A field robot's hood hinges on a boom that slopes down and forward from an upright wall. If the nose hits a post, the boom is pushed back and would bend at its root. This strut props it from below.

All sizes run from the point where the boom's axis meets the wall's front face.

- Boom: aluminium box section, 30 mm square, falling at 30°.
- Wall: aluminium; the strut stands on it centred 123 mm below the datum.
- Load: 1.8 kN of thrust along the strut.
- Room: a plate slides up and down close before the wall. The strut passes through its slot, which is 44 mm wide and whose lower end rises to 140 mm below the datum.
- Outdoors, in wet plant debris. Fifty are needed a year.

The load is almost pure thrust, so a short, straight box section does the job. I saw it from 25 x 25 x 2 mm 6061-T6, which welds to both neighbours. Its section of about 177 mm² carries 1.8 kN at 10 MPa.

The strut lies level. One end is square for the wall. The other is mitred at 30° to lie flat under the boom, which makes a contact 50 mm long for the weld. The boom's underside is 17.3 mm below its axis, so the length on the strut's centre line is (123 - 17.3)/tan 30° = 183 mm.

At 25 mm wide it is 2.5 mm narrower than the boom on each side, which leaves a step for the weld. In the sliding plate's slot it has 9.5 mm a side, and 4.5 mm below it when the plate is at its highest.

CAD program (CadQuery, mm):

```python
"""Hinge strut. Makes a triangle with the boom, so that a push on the nose goes low into the wall.
x runs forward and z up from the middle of its square end, which lies 123 below the brief's datum.
CROSS_Z and STRUT_Z are the heights of that datum and of the strut's axis above the ground."""

from math import cos, radians, tan
import cadquery as cq

HINGE_TUBE = (30, 30, 2.5, 3)
STRUT_TUBE = (25, 25, 2, 3)
CROSS_Z = 381
STRUT_Z = 258
HINGE_TUBE_DROP = 30


def box_section(section, length):
    """A square tube along x, from its width, height, wall and outer corner radius."""
    width, height, wall, corner = section
    outer = cq.Workplane("YZ").rect(width, height).extrude(length).edges("|X").fillet(corner)
    inner = (
        cq.Workplane("YZ")
        .rect(width - 2 * wall, height - 2 * wall)
        .extrude(length)
        .edges("|X")
        .fillet(corner - wall)
    )
    return outer.cut(inner)


BOOM_RISE = HINGE_TUBE[1] / 2 / cos(radians(HINGE_TUBE_DROP))  # from its axis straight up to its face
STRUT_L = (CROSS_Z - BOOM_RISE - STRUT_Z) / tan(radians(HINGE_TUBE_DROP))

size = STRUT_TUBE[1]
mitre = size / tan(radians(HINGE_TUBE_DROP))
side = (
    cq.Workplane("XZ")
    .polyline([(0, -size), (STRUT_L + mitre, -size), (STRUT_L - mitre, size), (0, size)])
    .close()
    .extrude(size, both=True)
)
strut = box_section(STRUT_TUBE, STRUT_L + mitre).intersect(side)

result = strut
```
